An electromagnet lifts the floating rotor of our vacuum pump by a steel disc on its shaft. Design its yoke, which also houses the lower touchdown bearings. Depths are below the underside of a fixed lip in the base.

- Bearings: a pair, 47 mm outside, at 0 to 24 mm. Clamping must press their outer rings against the lip.
- Base: bore 57 mm down to 9.7 mm, then 90 mm H6. This centres the bearings, whose play is only 0.15 mm.
- Disc: 82 mm across, upper face at 30.5 mm; magnetic gap 0.5 mm. Its 30 mm hub rises to the bearings.
- Coil: 150 turns, 54.2 mm inside, 71.8 mm outside, 8.5 mm high. Its leads leave upwards at radius 32 mm, 225°, into a chase in the base that leads them outwards; it is 12 mm wide, open below, and its roof is at 3 mm.
- A spacer ring, 84 to 89.9 mm, pushes up at 30 mm with about 10 kN.

The rotor weighs 84 N, to be carried at 1.7 A. Dry nitrogen in vacuum. 400 a year.

The magnet works with nearly steady current, so solid mild steel will do. The yoke is turned, its coil groove is milled, and nickel keeps it from rusting.

The groove, 54 to 72 mm across and 9 mm deep, leaves a pole ring on each side and sinks the coil 0.5 mm below the pole face. At 1.7 A the gap field is 4πe-7 × 150 × 1.7 / 0.001 = 0.32 T, or 41 kPa. On about 2,100 mm² of pole over the disc that lifts 86 N.

The bearings sit in a 47 mm bore on a 6 mm floor. The 40 mm hole in the floor clears the disc's hub. The neck ends 0.5 mm below the lip and the body 0.3 mm below the base, so the clamping force reaches the bearings.

The thinnest wall, 3.5 mm between bearings and groove, has 555 mm². It carries 10,000 / 555 = 18 MPa and about 0.6 T, both low for this steel.

The outside is 89.98 mm, a close register in the base. A 4 mm hole lets the leads out.

The part in CadQuery (millimetres):

```python
"""Upper yoke."""

from math import cos, radians, sin
import cadquery as cq

EDGE = 0.5  # chamfer on turned edges
REGISTER = 0.01  # radial play of the yoke in the base's 90 mm bore


def polar(r, angle):
    return r * cos(radians(angle)), r * sin(radians(angle))


AXIAL_ANGLE = 225
LEAD_HOLE = 4
LEAD_AT = polar(32, AXIAL_ANGLE)
LOWER_BEARING, LOWER_BEARING_Z = (25, 47, 12), 130
THRUST_GAP = 0.5  # magnetic gap
THRUST_Z, THRUST_T = 118.5, 5
PAIR_TOP_Z = LOWER_BEARING_Z + 2 * LOWER_BEARING[2]
YOKE_R, YOKE_BORE_R, YOKE_NECK_R, YOKE_TOP_Z = 45, 20, 28, 144
UPPER_POLE_Z = THRUST_Z + THRUST_T + THRUST_GAP
COIL_SLOT_R, COIL_SLOT = (27, 36), 9

# the section is drawn at its height in the machine, with the pole face brought down to z = 0
yoke = (
    cq.Workplane("XZ", origin=(0, 0, -UPPER_POLE_Z))
    .polyline([
        (YOKE_BORE_R, UPPER_POLE_Z),
        (YOKE_R - REGISTER, UPPER_POLE_Z),
        (YOKE_R - REGISTER, YOKE_TOP_Z),
        (YOKE_NECK_R, YOKE_TOP_Z),
        (YOKE_NECK_R, PAIR_TOP_Z - EDGE),
        (LOWER_BEARING[1] / 2, PAIR_TOP_Z - EDGE),
        (LOWER_BEARING[1] / 2, LOWER_BEARING_Z),
        (YOKE_BORE_R, LOWER_BEARING_Z),
    ])
    .close()
    .revolve(360, (0, 0, 0), (0, 1, 0))
)

# both edges of the neck's end, of the bore and of the outside
yoke = yoke.faces(">Z").edges().chamfer(EDGE)
yoke = yoke.edges(cq.selectors.RadiusNthSelector(0)).chamfer(EDGE)
yoke = yoke.edges(cq.selectors.RadiusNthSelector(-1)).chamfer(EDGE)

coil_slot = cq.Workplane("XY").circle(COIL_SLOT_R[1]).circle(COIL_SLOT_R[0]).extrude(COIL_SLOT)
lead_hole = cq.Workplane("XY").center(*LEAD_AT).circle(LEAD_HOLE / 2).extrude(PAIR_TOP_Z - UPPER_POLE_Z)

result = yoke.cut(coil_slot).cut(lead_hole)
```
